- Covers the coil of motor leads on the outside of a robot's wrist, which winds and unwinds as the wrist swings.
- Datum: the wrist's swing axis at the cheek's machined face; x forward, y up.
- The face is drop-shaped: x from −86 to 83, up to 77 mm above and below, narrowing to a round tail of 42 mm radius at the rear.
- M4 threads, 10 mm deep, at (−71, 0), (54, 50), (54, −50) and (30, 55). A 1 mm gasket goes between.
- The leads stand up to 10 mm proud of the face. They coil over a round bay in the cheek, 56 mm in radius about the axis, and swell to 54 mm from the axis when the wrist unwinds them.
- It is the widest part of the wrist on that side and gets knocked against fixtures. Splash, IP54.
- 400 a year, from a shop with an aluminium foundry nearby.

Since this cover meets fixtures before anything else does, I want metal with some thickness, not a thin pressing. A sand casting in A356 suits the volume and the drop shape. It carries no working load, so it needs no heat treatment.

It stands 16 mm high with a 4 mm roof. Inside that leaves 12 mm, and 13 with the gasket, so the leads keep 3 mm of air. The outer edge is rounded to 10 mm, which lets it glance off things, and the sides have 2° of draft to leave the sand.

Four solid bosses run from roof to joint face, so the screws clamp metal and can't bow the roof. The heads sink 5 mm into them, with 11 mm of grip below. The boss at (30, 55) is cut back to 56 mm from the axis, the edge of the bay. As a full round, 26 mm across, it would reach to 49 mm, 5 mm into the room that the unwound coil needs, and chafe the leads; cut back, it clears them by 2 mm. Its counterbore is 8 mm wide like the others, which leaves 2.6 mm of metal on that side. The gasket has the same 26 mm round under this boss, so I'm asking its designer to cut that back to 56 mm from the axis too. Only the joint face, the holes and the stub of the gate are machined; tumbling and paint do the rest.

The model, in CadQuery:

```python
"""Cable cover. z = 0 is its joint face, which the gasket holds 1 mm out from the cheek's face; z points away from the cheek."""

import math
import cadquery as cq

STOCK = 3  # on machined faces of castings
CLEAR = {3: 3.4, 4: 4.5, 5: 5.5, 6: 6.6, 8: 9, 10: 11, 12: 13.5, 16: 18}
HEAD_R, HEAD_H = 83, 154
DROP, DROP_TAIL, DROP_R, DROP_SWEEP = [(24, 77), (-20, 77)], -86, 42, 40  # a cheek: both ends of its flat, and its round tail
COVER_H, COVER_WALL, COVER_GRIP = 16, 4, 11
CABLE_COVER_SCREWS, CABLE_COVER_BOLT = [(-71, 0), (54, 50), (54, -50)], (30, 55)  # x, y
COIL_ROOM = 56  # radius about the axis that the cable cover leaves free for the coil of leads


def boss(at, out, d, height, draft=2):
    """A round boss whose top lies at the point, widening to its root."""
    root = d / 2 + height * math.tan(math.radians(draft))
    return cq.Workplane(obj=cq.Solid.makeCone(d / 2, root, height, cq.Vector(*at), cq.Vector(*out) * -1))


def cheek_outline():
    """The outline of a wrist cover: a drop on the cable side."""
    (x1, y1), (x2, y2) = DROP
    sweep = math.radians(DROP_SWEEP)
    tail_x = DROP_TAIL + DROP_R - DROP_R * math.cos(sweep)
    tail_y = DROP_R * math.sin(sweep)
    # the flank is an arc that leaves the tail tangentially and ends at the flat
    dx, dy = x2 - tail_x, y2 - tail_y
    bulge = math.tan((math.pi / 2 - sweep - math.atan2(dy, dx)) / 2) / 2
    flank_x = (tail_x + x2) / 2 - bulge * dy
    flank_y = (tail_y + y2) / 2 + bulge * dx
    outline = (
        cq.Workplane("XY", origin=(0, 0, -2))
        .moveTo(x1, -y1)
        .threePointArc((HEAD_R, 0), (x1, y1))
        .lineTo(x2, y2)
        .threePointArc((flank_x, flank_y), (tail_x, tail_y))
        .threePointArc((DROP_TAIL, 0), (tail_x, -tail_y))
        .threePointArc((flank_x, -flank_y), (x2, -y2))
        .close()
        .val()
    )
    return outline.fillet2D(30, [v for v in outline.Vertices() if abs(v.Y) > DROP_R])


def drafted(outline, length, edge, angle):
    """An outline drawn out with draft; edge rounds its far end."""
    return (
        cq.Workplane("XY", origin=(0, 0, -2))
        .add(outline)
        .toPending()
        .extrude(length, taper=angle)
        .faces(">Z")
        .edges()
        .fillet(edge)
    )


def cover_room():
    height = COVER_H + 2
    inset = cheek_outline().offset2D(-(COVER_WALL + 1))[0]
    hollow = drafted(inset, height - COVER_WALL, 5, 3)
    for x, y in [*CABLE_COVER_SCREWS, CABLE_COVER_BOLT]:
        hollow = hollow.cut(boss((x, y, -3), (0, 0, -1), 26, height, 3))
    # cuts the upper screw's boss back from the coil
    return hollow.union(boss((0, 0, COVER_H - COVER_WALL), (0, 0, 1), 2 * COIL_ROOM, height, 3))


cover = drafted(cheek_outline(), COVER_H + 2, 10, 2).cut(cover_room())

# joint face
cover = cover.cut(
    cq.Workplane("XY", origin=((DROP_TAIL + HEAD_R) / 2, 0, -STOCK))
    .box(HEAD_R - DROP_TAIL + 8, HEAD_H + 8, STOCK, centered=(True, True, False))
)

# the small flat that is left where the runner is milled off
cover = cover.cut(
    cq.Workplane("XY", origin=(2, 0.5 - HEAD_H / 2 - 12, 6 - 8))
    .box(50 + 20, 24, 8, centered=(True, True, False))
)

# cover screws
cover = (
    cover.copyWorkplane(cq.Workplane("XY", origin=(0, 0, COVER_H)))
    .pushPoints([*CABLE_COVER_SCREWS, CABLE_COVER_BOLT])
    .cboreHole(CLEAR[4], 8, COVER_H - COVER_GRIP)
)

result = cover
```
